- Holds a small round table top above a block, and should hardly be seen: 7 mm thick at most.
- Heights are from the block's top face.
- Below: a vertical socket, 25 mm deep, reamed 6 mm down to 24.4 mm and 5.8 mm wide below that. A 2 mm spring pin crosses it 19.8 mm down, from behind.
- Above: the table top has a 5.5 mm hole. It must rest on the shaft at 418.5 mm, and its upper face is at 422.2 mm, where the shaft should end flush.
- A collar bored 6 mm grips the shaft from 394.5 to 418.3 mm. Its set screw has a 3.5 mm dog and enters from behind at 408 mm.
- Loads: 30 N sideways at 421 mm; or 16 N m of bending with 120 N of pull, when the table is lifted by the top's edge. No lasting bend.
- Hand assembly, dry rooms, 25 a year.

Bending decides the material. Even at 7 mm, mild steel would see 16,000/33.7 = 475 MPa, twice its yield. I use 42CrMo4 hardened to 44 HRC, with a yield of about 1250 MPa, and that allows a 6 mm rod: about 770 MPa at the socket's mouth in the lift.

The rod is 447 mm long. It is turned and drilled while soft, then hardened, and the fitted lengths are ground afterwards. Foot and collar seat are 5.96 mm, to slide into their 6 mm bores by hand. The foot is 24.8 mm long, 0.2 mm short of the socket's floor, so the pin sets the height.

At the top, a 5.4 mm tip, 3.7 mm long, leaves a shoulder for the table top and ends flush with it. The dog gets a drilled seat 4 mm across. It lies in line with the 2 mm pin hole, so pinning the foot also holds the seat at the back.

The model, in OpenSCAD:

```openscad
// Shaft. Origin in its foot. The pin's hole lies in line with the dog's seat, and so turns that to the back.

$fn = 96;
eps = 0.01;

HEIGHT = 609.6;
WHEEL_D = 304.8;
AXLE_Z = WHEEL_D / 2;
SLIDE = 0.04;  // the shaft's foot and collar seat are so much under their holes
LOOSE = 0.1;  // the shaft's tip is so much under its hole
SHORT = 0.2;  // the foot ends so far short of the socket's floor, so that the pin bears
ROD_LEAD = 0.8;  // lead-in of rod ends
TIP_EDGE = 0.3;  // the shaft's tip and other small edges
DRILL_POINT = 118;
TOP_T = 3.2;
TOP_HOLE_D = 5.5;  // under the shaft's size, so that the top sits on its shoulder
PAD_H = 2.5;
PILOT_DEPTH = 2;
TOP_COLLAR_H = 22;
TOP_SCREW_DROP = 8.5;  // the collar's set screw, below the pad on the table top's underside
DOG_SEAT_D = 4;
DOG_SEAT_DEPTH = 1.3;  // to the drill's cone, on which the dog's edge bears
BLOCK_UP = 35;  // the block's top face, above the axle of the table's wheels
SOCKET_DEPTH = 25;
SHAFT_D = 6;
SHAFT_FOOT_L = SOCKET_DEPTH - SHORT;  // ground to slide in the socket, on whose wall the lift bears with 30 MPa
SHAFT_TIP_D = TOP_HOLE_D - LOOSE;
SHAFT_TIP_L = TOP_T + PAD_H - PILOT_DEPTH;  // flush with the top face when the top sits on the shoulder
SHAFT_SEAT_L = PILOT_DEPTH + TOP_COLLAR_H + 2;  // below the shoulder, ground to slide in the collar
SHAFT_FOOT = AXLE_Z + BLOCK_UP - SHAFT_FOOT_L;
SHAFT_L = HEIGHT - SHAFT_FOOT;
SHOULDER_Z = SHAFT_L - SHAFT_TIP_L;
DOG_SEAT_Z = SHOULDER_Z - PILOT_DEPTH - TOP_SCREW_DROP;
SHAFT_PIN = [2, 20, 0.4];  // from behind, flush, in a blind hole that leaves the block's front whole; it shears at 2.8 kN
SHAFT_PIN_UP = 5;  // above the shaft's foot, where a tenth of the bending is left

// A blind hole with its drill point, going down from z = 0.
module drilled(d, depth) {
    rotate_extrude()
        polygon([
            [0, -depth - d / 2 / tan(DRILL_POINT / 2)],
            [d / 2, -depth],
            [d / 2, eps],
            [0, eps]
        ]);
}

// The turned and ground shaft, before drilling.
module turned() {
    ground_r = (SHAFT_D - SLIDE) / 2;
    tip_r = SHAFT_TIP_D / 2;
    seat_z = SHOULDER_Z - SHAFT_SEAT_L;
    rotate_extrude()
        polygon([
            [0, 0],
            [ground_r - ROD_LEAD, 0],
            [ground_r, ROD_LEAD],
            [ground_r, SHAFT_FOOT_L],
            [SHAFT_D / 2, SHAFT_FOOT_L],
            [SHAFT_D / 2, seat_z],
            [ground_r, seat_z],
            [ground_r, SHOULDER_Z],
            [tip_r, SHOULDER_Z],
            [tip_r, SHAFT_L - TIP_EDGE],
            [tip_r - TIP_EDGE, SHAFT_L],
            [0, SHAFT_L]
        ]);
}

module shaft() {
    difference() {
        turned();
        translate([0, 0, SHAFT_PIN_UP])
            rotate([90, 0, 0])
                cylinder(d = SHAFT_PIN[0], h = SHAFT_D + 2, center = true);
        translate([0, SHAFT_D / 2, DOG_SEAT_Z])
            rotate([-90, 0, 0])
                drilled(DOG_SEAT_D, DOG_SEAT_DEPTH);
    }
}

shaft();
```
